- Encloses a servo motor's encoder and wiring, and carries its two connectors.
- Datum: the front joint face, on the motor's axis.
- End shield: its rim, Ø44.96 × 1.53, is to be clamped at the joint. Its boss, Ø43, reaches 5 mm behind the datum.
- Stator housing: 51 mm square; four M3 threads, 9.5 mm deep, at ±21.25, ±15.75 mm, for M3 × 40 screws driven from behind. An O-ring, 46 × 1 mm, lies in its joint face.
- Encoder: Ø35, ending 40.5 mm behind the datum. Leads up to Ø3 run beside it. Its plug, near the top of its back, is fitted after this piece.
- Connectors: two feet 25 mm square, side by side on top, 26.2 mm apart and 13 mm behind the datum. Each has M2.5 × 8 screws on a 19.8 mm square, leads through its middle and an O-ring, 17.5 × 1.5 mm, under it.
- Three cable sockets, 4.4 × 9 mm and 9.5, 6.5 and 6.5 mm wide, and an M3 earth screw, all reached from behind.
- Rear cover: spigot Ø43.96 × 6 with O-ring, four M3 screws at ±15.75, ±21.25 mm.
- IP64. 120 a year.

Everything electrical should be plugged last, from behind, with the encoder already fitted. So the wiring gets a bridge across the bore, 8 mm thick, starting 10.5 mm behind the encoder. The three sockets lie in channels in its back, beside the earth thread. A window below passes the motor's leads, and one above gives access to the encoder's plug.

The piece is milled from 6061-T6 bar in three set-ups, 51 mm wide, 55 mm high over the pad and 67 mm long. The Ø43.5 bore leaves 4.25 mm round the encoder for leads. At the front a recess 1.5 mm deep holds the 1.53 mm rim, so the screws squeeze it. At the back a Ø44 seat takes the cover.

A pad on top, 29.5 mm above the axis, carries both connectors over slots for their leads. The tie screws' heads sit 32 mm from the joint in deep counterbores, which puts 8 mm of thread in the stator housing. Paint is kept off the inside and the seats.

The part in CadQuery (millimetres):

```python
"""Rear housing. z runs backward from the front joint face, on the motor's axis; y is up."""

from math import radians, tan
import cadquery as cq

EDGE = 0.5  # broken edges and lead-ins
CLEAR = {2: 2.4, 2.5: 2.9, 3: 3.4, 5: 5.5, 8: 9}  # ISO 273, medium
M3_COUNTERBORE_D = 6
FLANGE_T = 7
BODY_W = 51
BODY_D = 61
STATOR_HOUSING_L = 100
REAR_HOUSING_L = 67
PAD_L, PAD_TOP = 26, 29.5
SEAM = 0.3
REAR_HOUSING_AT = FLANGE_T + STATOR_HOUSING_L
SHIELD_RIM_D = 45
SHIELD_RIM_T = 1.5
ENCODER_ROOM_D = 43.5
COVER_SEAT_D = 44
BRIDGE_AT, BRIDGE_T, BRIDGE_W, WINDOW_R, WINDOW_CORNER = 158, 8, 10, 21.5, 5  # under the cover it carries the sockets and the earth screw
SOCKETS = {"Phase": (12, 3, 0), "Brake": (-3.2, 2, 1), "Sensor": (-11.5, 2, -1)}  # x on the bridge, poles, side of the key
POLE_PITCH = 3
SOCKET_WALL = 0.6
SOCKET_T = 4.4
EARTH_X = 3.3
TIE_SCREWS, COVER_SCREWS, TIE_GRIP = (42.5, 31.5), (31.5, 42.5), 32
# a tapped hole: thread, its pitch, its depth, the depth of the tap drill
COVER_TAP = (3, 0.5, 7, 9)
EARTH_TAP = (3, 0.5, BRIDGE_T + 1, BRIDGE_T + 2)
CONNECTOR_TAP = (2.5, 0.45, 6.2, 7)
CONNECTOR_PITCH = 26.2
FOOT_SCREWS = 19.8
LEAD_SLOT_W, LEAD_SLOT_L, LEAD_SLOT_FLOOR = 11, 14, 11


def corners(across, up):
    return [(sx * across / 2, sy * up / 2) for sx, sy in ((1, 1), (-1, 1), (-1, -1), (1, -1))]


def turned(points):
    """A turned piece about Z, through (d, z) points."""
    return cq.Workplane("XZ").polyline([(d / 2, z) for d, z in points]).close().revolve(360, (0, 0, 0), (0, 1, 0))


def drill_point(d):
    return d / 2 / tan(radians(59))


def tapped_hole(tap, flat=False):
    """A blind tapped hole that runs down from z = 0, to a drill's point or a flat floor."""
    d, pitch, depth, drilled = tap
    core = d - pitch
    point = 0 if flat else drill_point(core)
    return turned([(0, 0), (d, 0), (d, -depth), (core, -depth), (core, -drilled), (0, -drilled - point)])


def motor_body(length, width=BODY_W, across_corners=BODY_D):
    """A square with turned corners."""
    return (
        cq.Workplane("XY")
        .rect(width, width)
        .extrude(length)
        .intersect(cq.Workplane("XY").circle(across_corners / 2).extrude(length))
    )


CONNECTORS = (CONNECTOR_PITCH / 2, -CONNECTOR_PITCH / 2)  # power, signal
BRIDGE_Z = BRIDGE_AT - REAR_HOUSING_AT
CONNECTOR_SCREWS = [(u + du, PAD_L / 2 + dz) for u in CONNECTORS for du, dz in corners(FOOT_SCREWS, FOOT_SCREWS)]  # x, z


def socket_width(poles):
    return poles * POLE_PITCH + SOCKET_WALL


length, floor = REAR_HOUSING_L, BRIDGE_Z + BRIDGE_T
encoder_room = turned([(0, 0), (SHIELD_RIM_D + 2 * SEAM, 0), (SHIELD_RIM_D, SEAM), (SHIELD_RIM_D, SHIELD_RIM_T), (ENCODER_ROOM_D, SHIELD_RIM_T),
                       (ENCODER_ROOM_D, BRIDGE_Z), (0, BRIDGE_Z)])
cover_seat = turned([(0, floor), (COVER_SEAT_D, floor), (COVER_SEAT_D, length - EDGE), (COVER_SEAT_D + 2 * EDGE, length), (0, length)])
housing = (
    motor_body(length)
    .faces(">Z")
    .edges()
    .chamfer(SEAM)
    .union(cq.Workplane("XY").box(BODY_W, PAD_TOP, PAD_L, centered=(True, False, False)))
    .cut(encoder_room)
    .cut(cover_seat)
)

# the leads drop from the connectors into the encoder's room
lead_slots = (
    cq.Workplane("XZ", origin=(0, PAD_TOP, 0))
    .pushPoints([(u, PAD_L / 2) for u in CONNECTORS])
    .slot2D(LEAD_SLOT_L, LEAD_SLOT_W, 90)
    .extrude(PAD_TOP - LEAD_SLOT_FLOOR)
)
housing = housing.cut(lead_slots)
connector_hole = tapped_hole(CONNECTOR_TAP, flat=True).rotate((0, 0, 0), (1, 0, 0), -90)
for x, z in CONNECTOR_SCREWS:
    housing = housing.cut(connector_hole.translate((x, PAD_TOP, z)))

# bridge: a window above and below it, a channel for each socket, the earth screw
windows = cq.Sketch().circle(WINDOW_R).rect(BODY_W, BRIDGE_W, mode="s").vertices().fillet(WINDOW_CORNER)
housing = housing.cut(cq.Workplane("XY", origin=(0, 0, BRIDGE_Z)).placeSketch(windows).extrude(BRIDGE_T))
for x, poles, _ in SOCKETS.values():
    channel = cq.Workplane("XY", origin=(x, 0, floor - SOCKET_T)).box(
        socket_width(poles), BRIDGE_W + 2 * WINDOW_CORNER, SOCKET_T, centered=(True, True, False)
    )
    housing = housing.cut(channel)
housing = housing.cut(tapped_hole(EARTH_TAP).translate((EARTH_X, 0, floor)))

# corners: tie screws and cover screws
housing = (
    housing.faces(">Z")
    .workplane(origin=(0, 0, length))
    .pushPoints(corners(*TIE_SCREWS))
    .cboreHole(CLEAR[3], M3_COUNTERBORE_D, length - TIE_GRIP)
)
for x, y in corners(*COVER_SCREWS):
    housing = housing.cut(tapped_hole(COVER_TAP).translate((x, y, length)))

result = housing
```
